Where each wheel's axle leaves a robot's hull, water and grit must be kept out. The 30 mm shaft passes a 46 mm hole in a 3 mm steel wall. Outside sits a bought flange bearing, 95 mm square with 12.5 mm corner radii, held by four M10 bolts on a 70 mm square into nuts behind the wall. A 30 x 47 x 7 mm lip seal has to be housed between wall and bearing, concentric with the shaft. The bearing's reaction, up to 4.5 kN radially, passes through this joint. The robot works in rain and winter dirt. 120 pieces a year.

The seal needs a round, true seat, and the bearing needs a flat face to be bolted against. A turned disc gives both in one piece. Aluminium 6061 cuts fast and needs no paint in the wet.

The disc is 9 mm thick: 7 mm for the seal and 2 mm of floor behind it, with a 38 mm opening round the shaft. A 45.7 mm spigot, 2.5 mm long, centres it in the wall's hole and stays short of the inner face.

That alone doesn't centre the seal on the shaft. The bearing has 12 mm holes for its M10 bolts, so the shaft can sit 1 mm off, and a lip seal of this size takes only about 0.2 mm. The 38 mm opening is therefore bored to H8 in one setting with the seat, and serves to centre the shaft: before the bolts are tightened, a split sleeve, 30.03 mm inside and 37.97 mm outside, is pushed 4 mm in from inside the hull, short of the seal, and it is drawn out once they are tight. It holds the shaft within 0.1 mm. Its two halves are 20 mm long, and fit in the 24 mm between the wall and the wheel's sprocket.

The bearing's rounded corners reach 62 mm from the axis, so a 124 mm disc just backs them everywhere. Four 11 mm holes pass the bolts. The disc is bedded on the wall in sealant, which squeezes out as the bolts are tightened, and threadlocker seals their threads; without these, rain would creep behind the disc into the hull.

The radial load crosses by friction. With 20 kN in each bolt and a coefficient of 0.12, the joint holds 9.6 kN against 4.5, so the spigot only has to locate.

CAD program (OpenSCAD, mm):

```openscad
// Seal carrier.

$fn = 180;
eps = 0.01;

CLEAR_10 = 11;  // clearance hole
UCF_BOLTS = 70;
CARRIER_T = 9;
AXLE_HOLE = 46;
CARRIER_D = 124;
SPIGOT_D = AXLE_HOLE - 0.3;
SPIGOT_H = 2.5;

// seal 30 x 47 x 7; the opening, 38 H8, is bored in one setting with the seat, since a split sleeve in it centres the shaft
SEAL_D = 47;
SEAL_T = 7;
OPENING_D = 38;

edge = 0.5;  // chamfer


module half_section() {
    seat_z = CARRIER_T - SEAL_T;
    polygon([
        // outside
        [SPIGOT_D / 2 - edge, -SPIGOT_H],
        [SPIGOT_D / 2, -SPIGOT_H + edge],
        [SPIGOT_D / 2, 0],
        [CARRIER_D / 2 - edge, 0],
        [CARRIER_D / 2, edge],
        [CARRIER_D / 2, CARRIER_T - edge],
        [CARRIER_D / 2 - edge, CARRIER_T],
        // bore
        [SEAL_D / 2 + edge, CARRIER_T],
        [SEAL_D / 2, CARRIER_T - edge],
        [SEAL_D / 2, seat_z],
        [OPENING_D / 2 + edge, seat_z],
        [OPENING_D / 2, seat_z - edge],
        [OPENING_D / 2, -SPIGOT_H + edge],
        [OPENING_D / 2 + edge, -SPIGOT_H]
    ]);
}


// Bedded on the wall in sealant; its bolts are set with threadlocker
difference() {
    rotate_extrude() half_section();

    for (a = [1, -1], b = [1, -1])
        translate([a * UCF_BOLTS / 2, b * UCF_BOLTS / 2, -eps])
            cylinder(d = CLEAR_10, h = CARRIER_T + 2 * eps);
}
```
